- The rigid centre of a mobile robot's driven wheel, between its axle and its rubber tyre.
- Datum: the wheel's inner face, where a 25 mm spacer on the axle supports it.
- Axle: 18 mm diameter, ending 23.5 mm from the datum. A key of 6 x 6 x 20 mm, standing 2.5 mm out of the shaft, drives the wheel.
- An M8 screw with a 24 mm washer clamps the wheel from outside. Neither may project beyond the tyre.
- Tyre: 160 mm bore, 200 mm outside, 50 mm wide, starting at the datum.
- Loads: 546 N up and 328 N sideways from the floor, 19 N m steadily and 45 N m at peak.
- Light weight helps, since the wheel is unsprung mass.
- 200 a year.

A wheel centre is a turned part, here from 6061-T6 in two set-ups; then come six drilled holes and a broached keyway.

The axle ends at 23.5 mm, so I make the web 24 mm thick. The washer then clamps the wheel and not the shaft's end. That thickness also covers the whole 20 mm key, and gives the bore length against the sideways load. At 45 N m the key pushes with about 4.5 kN on some 14 x 3 mm, or 107 MPa, which the alloy bears.

The web lies at the inner side. This leaves a recess 26 mm deep outside, where washer and screw head stay within the tyre's width.

The outer ring is 160 mm across and 50 mm wide, a full seat for the tyre, with a 6 mm wall. Six 25 mm holes on a 48 mm radius lighten the web and leave 23 mm between them. The keyway is 2.8 mm deep, so the key clears its floor.

The part in FreeCAD (millimetres):

```python
"""Wheel rim."""

import math
import FreeCAD as App
import Part
from FreeCAD import Vector

UP = Vector(0, 0, 1)
WHEEL_WIDTH = 50
RIM_D, RIM_WALL, RIM_WEB, WHEEL_SEAT = 160, 6, 24, 18
WHEEL_KEYWAY = (6, 2.8)


def polar(radius, angle):
    return Vector(radius * math.cos(math.radians(angle)), radius * math.sin(math.radians(angle)), 0)


def ring_of(radius, count, start=0):
    return [polar(radius, start + 360 * k / count) for k in range(count)]


def rounds(d, points, way, length):
    """Cylinders that start at the points and run along way."""
    return [Part.makeCylinder(d / 2, length, p, way) for p in points]


def turned(points):
    """Revolves a half section of (radius, z) corners about z."""
    corners = [Vector(x, 0, z) for x, z in points]
    face = Part.Face(Part.makePolygon(corners + corners[:1]))
    return face.revolve(Vector(0, 0, 0), UP, 360)


def keyway(d, width, depth, length):
    box = Part.makeBox(d / 2 + depth, width, length, Vector(0, -width / 2, 0))
    corners = [e for e in box.Edges if e.BoundBox.ZLength > length / 2 and e.CenterOfMass.x > d / 2]
    return box.makeFillet(0.5, corners)


def keyed_bore(shape, d, width, depth, length):
    shape = shape.cut(Part.makeCylinder(d / 2, length))
    shape = shape.cut(Part.makeCone(d / 2 + 0.5, d / 2, 0.5))  # lead-in
    return shape.cut(keyway(d, width, depth, length))


RIM_HOLES = (25, 48)

r = RIM_D / 2
rim = turned([(0, 0), (r - 1, 0), (r, 1), (r, WHEEL_WIDTH - 1), (r - 1, WHEEL_WIDTH), (r - RIM_WALL, WHEEL_WIDTH), (r - RIM_WALL, RIM_WEB), (0, RIM_WEB)])
rim = keyed_bore(rim, WHEEL_SEAT, *WHEEL_KEYWAY, RIM_WEB)
rim = rim.cut(rounds(RIM_HOLES[0], ring_of(RIM_HOLES[1], 6, 30), UP, RIM_WEB))

result = rim.removeSplitter()
Part.show(result)
```
